- Job: the storey that carries a 12-litre tank and the robot's upper frame. Datum: top face, midway between the four posts below, which is 6 behind the middle of the deck's outline; x forward, mm.
- Below: four posts, M5 screws at (±90 and ±110, ±100).
- Above: four posts, M5 screws from below at (−80, −60, 80, 100; ±135); each pulls or pushes up to 340 N.
- On top: a flat tray, 350 × 248, centred at x −7.
- M6 tie rods, screwed into tapped holes from above and locked by nuts below (−36 and 124, ±138); basin pillars, M5 from below (−148, ±132).
- Tapped: M5 (−159, ±60), (14, −18), (14, −132), (190, ±34); M4 (−44 and −20, ±171).
- Openings: Ø36 (−20, −76), (48, −52); Ø26 (12, 140), (186, 0); Ø22.3 (−72, −162); Ø17 (−150, −105).
- Cover inside: x −204 to 216, y ±204, rounded square.
- Disinfectant may drip on it. 200 a year.

This deck is mostly a hole pattern, so I laser-cut it from flat plate and drill, tap and countersink it in a jig. The worst load is a post's 340 N, acting 46 mm from the post below at the rear: 15.7 N m. On a 60 mm strip of 5 mm plate that is 15,700 / 250 = 63 MPa, easy for 6061-T6. Five millimetres also gives the M5 threads a full diameter of depth. In steel the deck would weigh over 5 kg and need plating against drips; in aluminium it is about 1.8 kg and stays bare. The outline follows the cover 9 mm inside its wall, about 403 × 390 mm, which leaves room round the edge and still reaches the outer screws. The lower posts' screws come from above, under the tray, so their eight holes are countersunk and the tray lies flat. The upper posts' screws come from below and need only plain holes.

The part in CadQuery (millimetres):

```python
"""Tank deck."""

import math
import cadquery as cq

BODY = [(230, -265, 265, 270), (253, -265, 265, 270), (262, -261, 261, 266), (280, -242, 246, 245), (305, -228, 237, 230), (355, -214, 226, 214),
        (455, -202, 214, 201), (545, -195, 208, 195), (700, -187, 205, 188), (800, -183, 203, 185), (880, -176, 198, 180), (1000, -158, 182, 164)]
FULLNESS = 2.85  # 2 is an ellipse, more is squarer
DRAFT = 3  # the half shells lean this much at their parting
PANEL_HOLE = 22.3
PLATE = 5
TANK_DECK_Z = 400
SWITCH_SCREW = (-159, 60)
DRAIN_Y = -76
POST_CELL = 10
LOWER_POST_AT, UPPER_POST_AT, FRAME_X = (100, 100), (80, 135), 10
LOWER_RIB_SCREWS = [(x, y) for y in (171, -171) for x in (-44, -20)]
RIB_KEEPER = (190, 34)
GROMMET_HOLE = 26
BASE_DECK_WAYS = [(-60, 104), (-60, -104), (138, 125), (-160, 100), (-135, 130), (-150, -105), (20, -104)]  # holes in the deck below this one; the tray drains through the sixth
TANK_DECK_WAYS = [(12, 140), (186, 0)]
TRAY_OUTLET_AT = BASE_DECK_WAYS[5]
TRAY_OUTLET_D = 16
TANK_X = 52
LID = (200, 220, 15)
LID_EAR = 24
TIE_RODS = [(TANK_X - LID[0] / 2 + LID_EAR / 2 + x, y) for x in (0, 160) for y in (-138, 138)]
DRAIN_AT = (-20, DRAIN_Y)
OVERFLOW_AT = (48, -52)
OUTLET_WAY = 36
LEAK_AT = (14, -75)
LEAK_SCREW = 57
BASIN_PILLARS = [(-148, y) for y in (-132, 132)]
MIST_SOCKET_AT = (-72, -162)
CLEAR = {3: 3.4, 4: 4.5, 5: 5.5, 6: 6.6}  # clearance holes
SINK = {3: 6.8, 5: 11.3}  # countersinks for ISO 10642


def sin(degrees):
    return math.sin(math.radians(degrees))


def cos(degrees):
    return math.cos(math.radians(degrees))


def tan(degrees):
    return math.tan(math.radians(degrees))


def four(x, y, about=(0, 0)):
    return [(about[0] + i * x, about[1] + k * y) for i in (1, -1) for k in (1, -1)]


def both_sides(x, y):
    return [(x, y), (x, -y)]


def row_at(rows, z):
    """A row at any height, on curves through the given rows that never overshoot them."""
    def rate(i, j):
        a, b = [(rows[m + 1][j] - rows[m][j]) / (rows[m + 1][0] - rows[m][0]) for m in (max(i - 1, 0), min(i, len(rows) - 2))]
        return 2 * a * b / (a + b) if a * b > 0 else 0

    k = max(0, min(len(rows) - 2, sum(row[0] <= z for row in rows) - 1))
    step = rows[k + 1][0] - rows[k][0]
    t = max(0, (z - rows[k][0]) / step)
    return [(1 + 2 * t) * (1 - t) ** 2 * rows[k][j] + t * t * (3 - 2 * t) * rows[k + 1][j] + step * t * (1 - t) * ((1 - t) * rate(k, j) - t * rate(k + 1, j)) for j in range(1, len(rows[0]))]


def squircle(turn):
    reach = (abs(cos(turn)) ** FULLNESS + abs(sin(turn)) ** FULLNESS) ** (-1 / FULLNESS)
    return reach * cos(turn), reach * sin(turn)


def skin(z, turn):
    """The point of the skin at a height and an angle from the nose."""
    (rear, front, width), (u, v) = row_at(BODY, z), squircle(turn)
    lean = tan(DRAFT) * width * abs(v)
    return cq.Vector((rear + front) / 2 + ((front - rear) / 2 - lean) * u, width * v, z)


def outward(z, turn):
    return (skin(z, turn + 0.1) - skin(z, turn - 0.1)).cross(skin(z + 1, turn) - skin(z - 1, turn)).normalized()


def beneath(z, turn, depth):
    """The plan position of the point at height z that lies depth under the skin."""
    level = z
    for _ in range(3):
        point = skin(level, turn) - outward(level, turn) * depth
        level += z - point.z
    return point.x, point.y


def contour(z, depth, first, last):
    count = max(6, 2 * round((last - first) / 22))
    return [beneath(z, first + (last - first) * k / count, depth) for k in range(count + 1)]


def plan(z, depth):
    """The whole outline of the body at height z, laid on the XY plane."""
    left, right = contour(z, depth, 0, 180), contour(z, depth, 180, 360)
    return (
        cq.Workplane("XY")
        .spline(left, parameters=list(range(len(left))))
        .spline(right, parameters=list(range(len(right))))
        .close()
    )


def post_screws(at, x=0):
    return [(p[0] + k * POST_CELL, p[1]) for p in four(*at, (x, 0)) for k in (1, -1)]


SWITCH_SCREWS = both_sides(*SWITCH_SCREW)
LEAK_SCREWS = [(LEAK_AT[0], LEAK_AT[1] + k * LEAK_SCREW) for k in (1, -1)]

sunk = post_screws(LOWER_POST_AT)
result = (
    plan(TANK_DECK_Z, 12)
    .extrude(-PLATE)
    .pushPoints(sunk).cskHole(CLEAR[5], SINK[5], 90)
    .pushPoints(post_screws(UPPER_POST_AT, FRAME_X) + BASIN_PILLARS).hole(CLEAR[5])
    .pushPoints(TIE_RODS).hole(6)
    .pushPoints(SWITCH_SCREWS + LEAK_SCREWS + both_sides(*RIB_KEEPER)).hole(5)
    .pushPoints(LOWER_RIB_SCREWS).hole(4)
    .pushPoints(TANK_DECK_WAYS).hole(GROMMET_HOLE)
    .pushPoints([DRAIN_AT, OVERFLOW_AT]).hole(OUTLET_WAY)
    .pushPoints([TRAY_OUTLET_AT]).hole(TRAY_OUTLET_D + 1)
    .pushPoints([MIST_SOCKET_AT]).hole(PANEL_HOLE)
)
```
